In a pipette's moulded plastic frame, a fixed M8 × 1.25 thread must guide a stainless adjusting screw that is dialled up and down all day, 20,000 pipettes a year. The plastic is moulded round the part, which may take up to Ø13 × 8 mm on the screw's axis; the screw's Ø11 head lands on its top face at one end of the range, and a Ø9 ring on the screw lands on its bottom face at the other. A spring pushes the screw up with 2 to 7 N, and users will twist on against both end stops, so the part may neither turn nor creep in the plastic.

Stainless on stainless would gall, and a plastic thread would wear and shift the volume. Brass C360 runs well against the screw and cuts freely, so the nut is turned and tapped from bar.

It is 6.5 mm high, which gives 5.2 turns of thread. Its flat end faces serve directly as the stops for head and ring.

The outside is Ø11, with a groove 1.6 wide and Ø10 at the bottom. Plastic fills this groove and holds the nut lengthwise in both directions. Smooth Ø11 lands above and below it would leave only friction to keep the nut from turning when a user twists on against a stop. So both lands carry a straight knurl, 43 grooves at 0.8 mm pitch and 0.3 mm deep, with its crests at Ø11. Under the groove 1 mm of brass remains outside the nominal thread.

The part in CadQuery (millimetres):

```python
"""Nut."""

import cadquery as cq

NUT_D, NUT_H, NUT_GROOVE_D, NUT_GROOVE_W, NUT_GROOVE_AT = 11, 6.5, 10, 1.6, 2.4
SCREW_D = 8
KNURL_GROOVES, KNURL_DEPTH = 43, 0.3  # 0.8 pitch round NUT_D

result = (
    cq.Workplane("XY")
    .circle(NUT_D / 2)
    .circle(SCREW_D / 2)
    .extrude(NUT_H)
    .cut(
        cq.Workplane("XY")
        .workplane(offset=NUT_GROOVE_AT)
        .circle(NUT_D / 2 + 1)
        .circle(NUT_GROOVE_D / 2)
        .extrude(NUT_GROOVE_W)
    )
    .cut(  # straight knurl on both lands, against turning
        cq.Workplane("XY")
        .polarArray(NUT_D / 2, 0, 360, KNURL_GROOVES)
        .polygon(4, 2 * KNURL_DEPTH)
        .extrude(NUT_H)
    )
)
```
